This is the driven gear of a spur pair behind a robot's elbow; it turns the hollow shaft that bends the wrist. The motor's axis lies 106 mm from the shaft's. Its pinion has 36 teeth of module 2, 20°, and gives up to 22 N m in both directions.

The shaft is a tube, 25.011 mm outside and 18 mm inside, with a key 5 mm wide and 16 mm long that stands 3 mm proud. It turns at up to 3,530 rpm.

Room along the shaft is 18.2 mm. In front, a thrust bearing lies against the gear; behind, another lies against the shaft's end, which is flush with the gear. Both faces must be flat and square to the bore near the shaft. Other gears turn beyond the bearings. Oil bath, 400 a year.

Twice the centre distance over the module, less the pinion, gives 2 × 106 / 2 − 36 = 70 teeth, and a step down of 1.94.

There is no room for a hub or set screw, so the gear is a plain disc, 18 mm wide, which leaves 0.2 mm of end play. Both faces stay flat from bore to rim, so the front thrust bearing has a true face and the rear one is not fouled.

It has to hold on the tube by its bore. That is 24.985 mm, shrunk on. Even with the thin tube giving way, the fit carries about 110 N m at a friction of 0.12, against 22 × 70/36 = 43 N m. The key backs it up.

Tooth force is only 22 / 0.036 = 610 N. Case-hardened 16MnCr5 is chosen for wear at this speed; the teeth are hobbed, hardened and ground.

The part in CadQuery (millimetres):

```python
"""A5 wheel."""

import math
import cadquery as cq

SHRINK = 0.0006
GEAR_MODULE, GEAR_WIDE = 2, 18
TEETH, SHAFT = 70, 25
KEY = 5


def flank(module, teeth, backlash):
    """One side of an involute tooth, root to tip: radius, and angle from the tooth's middle."""
    pitch = module * teeth / 2
    base, root, tip = pitch * math.cos(math.radians(20)), pitch - 1.25 * module, pitch + module
    roll = lambda r: math.tan(a := math.acos(min(base / r, 1))) - a
    radii = [root + (tip - root) * k / 3 for k in range(4)]
    return [(r, (math.pi * module / 2 - backlash) / (2 * pitch) + roll(pitch) - roll(r)) for r in radii]


def tooth_rim(module, teeth):
    """Involute teeth, one of them on +x."""
    side, step = flank(module, teeth, BACKLASH * module), 2 * math.pi / teeth
    tooth = [(r, -a) for r, a in side] + side[::-1]
    return [(r * math.cos(a + k * step), r * math.sin(a + k * step)) for k in range(teeth) for r, a in tooth]


GEAR_EDGE = 0.3
BACKLASH = 0.05  # of the module
KEY_HEIGHT = 3  # over the shaft

bore = round(SHAFT * (1 - SHRINK), 3)
keyway = cq.Workplane("XY").box(SHAFT / 2 + KEY_HEIGHT + 0.3, KEY, GEAR_WIDE, centered=(False, True, False))

result = (
    cq.Workplane("XY")
    .polyline(tooth_rim(GEAR_MODULE, TEETH)).close()
    .circle(bore / 2)
    .extrude(GEAR_WIDE)
    .edges("%CIRCLE").chamfer(GEAR_EDGE)
    .cut(keyway)
)
```
